Sheet for a servo motor's rotor core, 80.5 mm long, close to a million pieces a year.

The core carries two rows of eight arc magnets, glued to its outside. Each magnet spans 42° with an inner radius of 28.02 mm, and must be held in place round the rim while the adhesive cures. To cancel cogging, the second row is turned by 7.5° against the first. I'd like to pay for one die, not two.

From the shaft axis: the shaft's seat is 32.03 mm in diameter, with a keyway 6 mm wide whose floor lies 13.8 mm from the axis. The sheets slide on from the rear and are bonded to the shaft. Peak torque is 22 N m at up to 5,000 rpm, in a rotor that may reach 120 °C.

One die can serve both rows if the sheet isn't symmetrical about its key. The key lies 3.75° off the middle of a pole. Half of the sheets go on as stamped and half turned over, which sets the rows 7.5° apart.

The sheet is M270-35A, 0.35 mm thick, so 230 make the core, 115 to a row. Its outside is 56 mm. Eight ribs, 1.2 mm wide and 0.8 mm high, stand between the magnets. Two magnets leave 3° between them, or 1.47 mm at that radius, so the ribs place them with about 0.27 mm to spare.

The bore is 32.08 mm, which leaves 0.05 mm for adhesive. The key is 5.9 mm wide and reaches in to 14 mm radius, 0.2 mm off the keyway's floor. If the bond failed, it would carry 22 / 0.015 = 1,470 N over the core's length. The shaft's curve leaves 1.73 mm of the key's flank bearing in the keyway, so the pressure is 1,470 / (80.5 x 1.73), about 10.5 MPa.

The model, in FreeCAD:

```python
"""Rotor lamination. The key lies half the rows' shift off a pole, so that a stack turned over gives the second row."""

import FreeCAD as App
import Part
from FreeCAD import Vector

SHEET_T = 0.35
CORE_D, CORE_BORE = 56, 32
CORE_PLAY = 0.08  # for the adhesive
POLES, ROW_SHIFT = 8, 7.5
POLE_RIB_W, POLE_RIB_H = 1.2, 0.8
CORE_KEY_W, CORE_KEY_H = 6, 2

O, Z = Vector(0, 0, 0), Vector(0, 0, 1)

rib = Part.makeBox(2 * POLE_RIB_H, POLE_RIB_W, SHEET_T,
                   Vector(CORE_D / 2 - POLE_RIB_H, -POLE_RIB_W / 2, 0))
ribs = [rib.rotated(O, Z, i * 360 / POLES) for i in range(POLES)]
sheet = Part.makeCylinder(CORE_D / 2, SHEET_T).multiFuse(ribs)
sheet = sheet.rotated(O, Z, 180 / POLES + ROW_SHIFT / 2)

sheet = sheet.cut(Part.makeCylinder((CORE_BORE + CORE_PLAY) / 2, SHEET_T))
key_w = CORE_KEY_W - 0.1
key = Part.makeBox(2 * CORE_KEY_H, key_w, SHEET_T,
                   Vector(CORE_BORE / 2 - CORE_KEY_H, -key_w / 2, 0))
sheet = sheet.fuse(key).removeSplitter()

result = sheet
Part.show(result)
```
